Drives the toothed rubber belt of a tracked arm on a rubble vehicle. Zero is the face it is clamped against; distances run outboard.

The belt has teeth at 20 mm pitch, 5 mm high and 14.6 mm wide at the root, with its cord 1.4 mm outside the wheel's surface. The wheel has 45 teeth. The belt is 86 mm wide, centred at 46, with guide lugs 16 mm wide and 14 mm high in the middle.

The hub has an 88 mm pilot, 20 mm long, and six M8 threads on a 104 mm circle. The wheel also clamps a bearing's inner ring, 120 to about 129 mm across, at zero. That ring stands 0.3 mm proud of the hub's face, so that it is clamped first. Under the screw heads goes an aluminium ring 130 mm across and 4 mm thick.

Fixed neighbours: arm plates at 2 and 90; a ring with a 143 mm bore that ends at 4. The arm's hub reaches in from the outer plate: its flange, 134 mm across, as far as 80, and its barrel, 56 mm across, as far as 39.

Torque is 360 N m at peak. Mud, water, -10 to +35 °C. 120 a year, as light as possible.

Nylon suits a rubber belt in mud: it can't rust and weighs less than half as much as aluminium. PA6 swells with moisture, so it is conditioned first, then turned, drilled and groove-milled. At 120 a year a mould wouldn't pay.

The outside is 2 x (45 x 20 / 2π - 1.4) = 283.7 mm. Grooves are as deep as the teeth, which bear on their floors, and 0.6 mm wider. A channel 20 mm wide and 252 mm across clears the lugs.

The rim is 80 mm wide and keeps 4 mm from each plate. The 14 mm web sits at its inboard end, so a 236 mm cup is left for the arm's hub and the screw heads.

A boss 128 mm across and 6 mm long reaches through the fixed ring to clamp the bearing. It stays on the inner ring's face. Twelve 25 mm holes lighten the web.

The model, in build123d:

```python
"""Root wheel. Z points outboard from the rim's inboard face, which lies at 6 in the brief."""

import math
from functools import cache
from build123d import *

BELT_PITCH = 20
TOOTH_HIGH = 5
CORD = 1.4
TOOTH_ROOT = 14.6
TOOTH_FLANK = 25
TOOTH_CORNER = 4.2
FLIPPER_GUIDE = 16
WHEEL_TEETH, WHEEL_BACKLASH, WHEEL_TIP_R = 45, 0.6, 1.2  # the belt's teeth bear on the floors of the grooves
WHEEL_PITCH_R = WHEEL_TEETH * BELT_PITCH / math.tau
WHEEL_D = round(2 * (WHEEL_PITCH_R - CORD), 1)
ROOT_BOSS_D = 128
SPOOL_PILOT = 88
SPOOL_BOLTS = 6
SPOOL_CIRCLE = 104
ROOT_BOSS = 6
WEB = 14
CUP_D = 236
GROOVE_D = 252
WEB_HOLE_D = 25
WEB_CIRCLE = 184
ROOT_WHEEL = 80
CLEAR = {3: 3.4, 4: 4.5, 5: 5.5, 6: 6.6, 8: 9, 10: 11, 12: 13}


def polar(r, degrees):
    return r * math.cos(math.radians(degrees)), r * math.sin(math.radians(degrees))


def circle_of(count, d, start=0):
    return [polar(d / 2, start + 360 * k / count) for k in range(count)]


def chamfered(steps):
    """A lathe contour: (diameter, z) or (diameter, z, chamfer), from one end face to the other."""
    points = []
    for k, (d, z, *c) in enumerate(steps):
        if not c:
            points.append((d, z))
            continue
        for other in (k - 1, k + 1):
            if 0 <= other < len(steps):
                run = math.hypot((steps[other][0] - d) / 2, steps[other][1] - z)
                points.append((d + (steps[other][0] - d) * abs(c[0]) / run, z + (steps[other][1] - z) * abs(c[0]) / run))
            else:
                points.append((d - 2 * c[0], z))  # on an end face; a bore's mouth has a negative chamfer
    return points


def half_section(outside, inside=None):
    """What is revolved about Z."""
    inside = chamfered(inside) if inside else [(0, outside[0][1]), (0, outside[-1][1])]
    with BuildSketch(Plane.XZ) as sketch:
        with BuildLine():
            Polyline(*[(d / 2, z) for d, z in chamfered(outside) + inside[::-1]], close=True)
        make_face()
    return sketch.sketch


def shifted(points, by):
    return [(x + by[0], y + by[1]) for x, y in points]


def chain_of(runs):
    """A face from runs of two points (a line) or three (an arc, unless they lie in line)."""
    def straight(run):
        (a, b), (c, d), (e, f) = run[0], run[len(run) // 2], run[-1]
        return abs((c - a) * (f - b) - (d - b) * (e - a)) < 0.005 * math.dist(run[0], run[-1])
    return Face(Wire([Edge.make_line(run[0], run[-1]) if straight(run) else Edge.make_three_point_arc(*run) for run in runs]))


def belt_tooth(root):
    """Runs of (across, deep) round a belt tooth of that width at its root."""
    lean, corner = math.tan(math.radians(TOOTH_FLANK)), 90 - TOOTH_FLANK
    flat = root / 2 - TOOTH_HIGH * lean - TOOTH_CORNER * math.tan(math.radians(corner / 2))
    arc = shifted([polar(TOOTH_CORNER, 90 - corner * share) for share in (0, 0.5, 1)], (flat, TOOTH_HIGH - TOOTH_CORNER))
    half = [arc, [arc[-1], (root / 2, 0)]]
    return [[(-a, d) for a, d in run[::-1]] for run in half[::-1]] + [[(-flat, TOOTH_HIGH), arc[0]]] + half


SPOOL_HOLES = circle_of(SPOOL_BOLTS, SPOOL_CIRCLE)


def wheel_rim(wide, land):
    return [(WHEEL_D, 0), (WHEEL_D, land), (GROOVE_D, land), (GROOVE_D, wide - land), (WHEEL_D, wide - land), (WHEEL_D, wide)]


ROOT_LAND = (ROOT_WHEEL - FLIPPER_GUIDE - 4) / 2
WHEEL_PILOT = SPOOL_PILOT + 0.1
WEB_HOLES = circle_of(2 * SPOOL_BOLTS, WEB_CIRCLE, 15)
ROOT_BLANK = ([(ROOT_BOSS_D, -ROOT_BOSS, 0.5), (ROOT_BOSS_D, 0)] + wheel_rim(ROOT_WHEEL, ROOT_LAND), [(WHEEL_PILOT, -ROOT_BOSS, -1), (WHEEL_PILOT, WEB, 1), (CUP_D, WEB), (CUP_D, ROOT_WHEEL, -2)])


@cache
def wheel_outline():
    """A groove for each belt tooth, as deep as the tooth; a land lies on +X."""
    runs = [[(WHEEL_D / 2 - deep, across) for across, deep in run] for run in belt_tooth(TOOTH_ROOT + WHEEL_BACKLASH)]
    with BuildSketch() as outline:
        Circle(WHEEL_D / 2)
        with PolarLocations(0, WHEEL_TEETH, start_angle=180 / WHEEL_TEETH):
            add(chain_of(runs[::-1] + [[runs[0][0], (WHEEL_D / 2 + TOOTH_HIGH, 0), runs[-1][-1]]]), mode=Mode.SUBTRACT)
        fillet([v for v in outline.vertices() if math.hypot(v.X, v.Y) > WHEEL_D / 2 - 0.01 and abs(v.Y) > 0.01], WHEEL_TIP_R)
    return outline.sketch


blank = ROOT_BLANK
wide = ROOT_WHEEL

with BuildPart() as wheel:
    revolve(half_section([(d + 2 * (d == WHEEL_D), *rest) for d, *rest in blank[0]], blank[1]), Axis.Z)
    extrude(wheel_outline(), 2 * wide, both=True, mode=Mode.INTERSECT)
    with Locations(*SPOOL_HOLES):
        Hole(CLEAR[8] / 2)
    with Locations(*WEB_HOLES):
        Hole(WEB_HOLE_D / 2)

result = wheel.part
```
